- Stiffens a slotted grate of thin sheet on which parts are washed. Three lie side by side under each grate.
- The grate's underside is the datum. Between its folded end sides there are 692 mm, and the bends there have an inside radius of 1.5 mm. The sides reach 20.5 mm down.
- Each rib runs along a plain band 16 mm wide between two rows of slots.
- The grate stands on buffers 670 mm apart, 25 mm above a coated floor that must not be scratched.
- Worst load: 200 N in mid-span, all of it on one rib.
- It is constantly wet with warm water-based cleaner and sits where dirt collects.
- 9,000 a year.

A flat strip set on edge gives the most stiffness for its weight and hardly blocks the drainage. I cut it by laser from 3 mm sheet of 304, which needs no coat in the wet and welds to a stainless grate.

The height is 20 mm, so the rib ends 0.5 mm above the lower edge of the grate's sides. If the grate is put down on a bench or on the floor, it stands on its sides and not on the ribs.

Thickness follows from the load. One rib alone under 200 N sees 200 x 670 / 4 / 200 = 168 MPa, below 304's proof stress of about 210 MPa. A 2 mm strip would reach 251 MPa and bend for good.

It is 691.8 mm long and so reaches both end sides, which pass its load on to the buffers. The two upper corners are cut off by 3 mm to clear the bends. The band leaves 6.5 mm on each side of the rib for stitch welds.

The model, in CadQuery:

```python
"""Grate rib. A strip on edge, stitch welded under the grate from end to end. Origin: the middle of its upper edge."""

import cadquery as cq

FRAME_SHEET = 1.5  # supports, cabinet front, tray, grate, tank ends
SNUG = 0.2
GRATE_L = 695
RIB_L, RIB_T, RIB_H = GRATE_L - 2 * FRAME_SHEET - SNUG, 3, 20  # under the grate, between its rows of slots

rib = (
    cq.Workplane("XY")
    .center(0, -RIB_H / 2)
    .rect(RIB_L, RIB_H)
    .extrude(RIB_T / 2, both=True)
    .edges("|Z and >Y")
    .chamfer(2 * FRAME_SHEET)
)

result = rib
```
